Inside a robot's balancer a spring pushes on a disc, and a rod carries that force out through the can's bottom to a pinned eye.

What the rod must do:
- Pull with up to 10.3 kN, rising and falling with each move of the arm
- Slide through a dry-running bush and a wiper, which are bought to suit it; stroke about 140 mm
- Span 411 mm from the floor of the eye's socket to the floor of the disc's socket

What it meets:
- The eye: weldable structural steel, with a socket 12 mm deep, bored to suit
- The disc: a socket 20 mm deep in its underside, bored to suit, takes the rod's end; above the socket it is 16 mm thick, held on the rod's end by an M16 x 45 screw

There is flour in the air and no oil on the rod. 120 a year.

Pull alone would allow a thin rod. The M16 thread in its end decides instead: a 20 mm bar would keep only 2 mm of wall round it. I take 32 mm, a stock size for bright bar and for dry bushes, which leaves 8 mm. Beside the thread the stress is 10,300 / 603 = 17 MPa, so the repeated load does no harm.

S355 suits the weld at the eye. The other end is tapped 32 mm deep, enough for the 29 mm of screw that pass the disc.

Bright bar is already round and straight, and it is ordered ground to 31.92 to 31.94 mm, so the piece is only sawn to 411 mm, chamfered and tapped. Where it runs in the bush it gets 15 µm of hard chrome, since flour and a dry bush would soon score bare steel. The chrome adds 0.03 mm to the diameter and brings it to 31.95 to 31.97 mm, within the f7 that a 32 mm dry bush wants; a full 32 mm bar would come to 32.03 mm and could bind. The end that goes into the eye stays free of chrome for welding.

The tapped end goes in through the wiper and the bush, and a square edge would cut the wiper's lip and the bush's lining. So that end has a chamfer 4 mm long at 20 degrees to the axis, with its corners rounded to 0.5 mm. A face 28 mm across is left for the disc, and 16 mm of full diameter still centre the rod in the disc's socket. The wall round the thread thins to 6 mm at its mouth, where even the whole pull would give only 10,300 / 432 = 24 MPa.

The model, in FreeCAD:

```python
"""Piston rod."""

import FreeCAD as App
import Part
from FreeCAD import Vector

PITCH = {3: 0.5, 4: 0.7, 5: 0.8, 6: 1, 8: 1.25, 10: 1.5, 12: 1.75, 16: 2, 20: 2.5, 24: 3}
SMALL_END = dict(neck=60, tube=32)
TUBE_IN = 12
STUD_AT = 680
PIVOT_RISE = 126
CAN_L = 440
CAN_LID_T = 28
HANGER_RISE = 46
DISC_T = 16
DISC_TOP = CAN_L - CAN_LID_T - 5  # with the arm upright
BALANCER_SHORTEST = STUD_AT - PIVOT_RISE
PISTON_L = BALANCER_SHORTEST - HANGER_RISE - CAN_L + DISC_TOP - DISC_T - (SMALL_END["neck"] - TUBE_IN)
ROD_TIP_D, ROD_LEAD, ROD_EDGE = 29.1, 4, 0.5  # the tapped end's chamfer, 20 degrees to the axis, and the rounding of its corners


def bore(d, depth):
    return Part.makeCylinder(d / 2, depth, Vector(0, 0, -depth))


def tapped(m, depth):
    """A blind thread, drilled three pitches deeper."""
    return bore(m, depth).fuse(bore(m - PITCH[m], depth + 3 * PITCH[m]))


rod = Part.makeCylinder(SMALL_END["tube"] / 2, PISTON_L - ROD_LEAD)
tip = Part.makeCone(SMALL_END["tube"] / 2, ROD_TIP_D / 2, ROD_LEAD, Vector(0, 0, PISTON_L - ROD_LEAD))  # spares the wiper's lip and the bush's lining
rod = rod.fuse(tip).removeSplitter()
corners = [e for e in rod.Edges if isinstance(e.Curve, Part.Circle) and e.CenterOfMass.z > PISTON_L / 2]
rod = rod.makeFillet(ROD_EDGE, corners)
rod = rod.cut(tapped(16, 32).translated(Vector(0, 0, PISTON_L)))

result = rod
Part.show(result)
```
